The stator of a 230 V alternator has 30 slots in a core 115 mm long. This part keeps the winding's wires off the steel.

- Seen from the end, a slot runs from a rounding of 3.2 mm radius, 61 mm from the machine's axis, to one of 4.3 mm radius at 72 mm, with straight flanks between.
- The wires go in through a 2.5 mm gap on the axis side, which a separate wedge closes afterwards. The wedge's face toward the wires is 5.6 mm wide and lies 59.5 mm from the machine's axis.
- Where the wires leave the core, at least 3 mm of insulation must stand between wire and steel. The end turns spread out 8 mm from the core.
- It takes as little room from the copper as it can, and must survive wires being drawn in, then varnish and baking.
- 90,000 a year.

Every tenth of a millimetre here is lost to copper. Polyester film 0.3 mm thick takes about 9.5 % of the slot's area, yet is tough enough for wires to be drawn past it.

The section is a U that lies against the slot's walls: up one flank, round the 4.3 mm end and back down the other. It stays open toward the axis, where the wires enter and the wedge later covers them.

Flanks that stop where the 3.2 mm rounding begins take only about 8 % of the slot's area, but end 1.2 mm short of the wedge. That leaves a strip of bare steel on each side, along the whole slot, where a wire can lie with only its enamel between it and the core. So each flank runs 2.5 mm further: it follows the rounding and turns in between wires and wedge, as a lip. The lips stop 2.6 mm apart, just clear of the slot's 2.5 mm gap, so that the wires still pass between them.

Along the core it is 123 mm long, so a 4 mm cuff stands out at each end. That meets the 3 mm asked, and stops short of the place where the end turns spread.

Opened out, the piece is a plain rectangle, about 41 mm wide, which wastes little film. It is bent hot over a form, so that it keeps its shape and doesn't spring open before it is in the slot. The lips close round the form, which comes out endwise.

The model, in build123d:

```python
"""Slot liner."""

from math import acos, cos, degrees, radians, sin
from build123d import *

STACK = 115
ADD = Mode.ADD


def polar(r, angle, about=(0, 0)):
    return about[0] + r * cos(radians(angle)), about[1] + r * sin(radians(angle))


def joined(arcs):
    """The face inside a chain of arcs (start, middle, end) and points, with straight lines between them."""
    edges = []
    for arc, following in zip(arcs, arcs[1:] + arcs[:1]):
        if len(arc) > 1:
            edges.append(Edge.make_three_point_arc(*arc) if len(arc) == 3 else Edge.make_line(*arc))
        if (Vector(arc[-1]) - Vector(following[0])).length > 1e-6:
            edges.append(Edge.make_line(arc[-1], following[0]))
    face = Face(Wire(edges))
    return face if face.normal_at().Z > 0 else -face


def strip(start, heading, moves, t):
    """The section of a strip whose middle runs through lengths and bends (angle, radius); a positive angle turns left."""
    stations = [[(start, heading)]]
    for move in moves:
        here, heading = stations[-1][-1]
        if isinstance(move, tuple):
            angle, r = move
            side = 90 if angle > 0 else -90
            stations.append([(polar(r, heading - side + angle * f, polar(r, heading + side, here)), heading + angle * f) for f in (0, 0.5, 1)])
        else:
            stations.append([(polar(move, heading, here), heading)])
    right, left = ([[polar(t / 2, heading + side, p) for p, heading in run] for run in stations] for side in (-90, 90))
    return joined(right + [run[::-1] for run in left[::-1]])


def pad(plane, faces, start, end, mode=ADD):
    faces = faces if isinstance(faces, list) else [faces]
    add([Solid.extrude(plane.offset(start) * face, plane.z_dir * (end - start)) for face in faces], mode=mode)


def along_x(faces, start, end, mode=ADD):
    """Extrudes a sketch in (y, z)."""
    pad(Plane.YZ, faces, start, end, mode)


LINER_T = 0.3
SLOT = [(61, 0, 3.2), (72, 0, 4.3)]
SLOT_FLARE, SLOT_CUFF = 90 - degrees(acos((SLOT[1][2] - SLOT[0][2]) / (SLOT[1][0] - SLOT[0][0]))), 4

WEDGE_FACE, LIP_GAP, LIP_BEND = 59.5, 2.6, 0.45  # the lips lie on the wedge's face; the wires enter between them

(near, _, small), (far, _, large) = SLOT
leg = (far - near) * cos(radians(SLOT_FLARE))
lip, rounding = WEDGE_FACE + LINER_T / 2, small - LINER_T / 2  # the film's middle, on the wedge and in the slot's near rounding
fold = degrees(acos((near - lip - LIP_BEND) / (rounding - LIP_BEND)))
flank = [(rounding - LIP_BEND) * sin(radians(fold)) - LIP_GAP / 2, (fold, LIP_BEND), (90 - SLOT_FLARE - fold, rounding), leg]  # from the lip's edge outward
with BuildPart() as liner:
    along_x(strip((lip, -LIP_GAP / 2), -90, flank + [(180 + 2 * SLOT_FLARE, large - LINER_T / 2)] + flank[::-1], LINER_T), -SLOT_CUFF, STACK + SLOT_CUFF)

result = liner.part
```
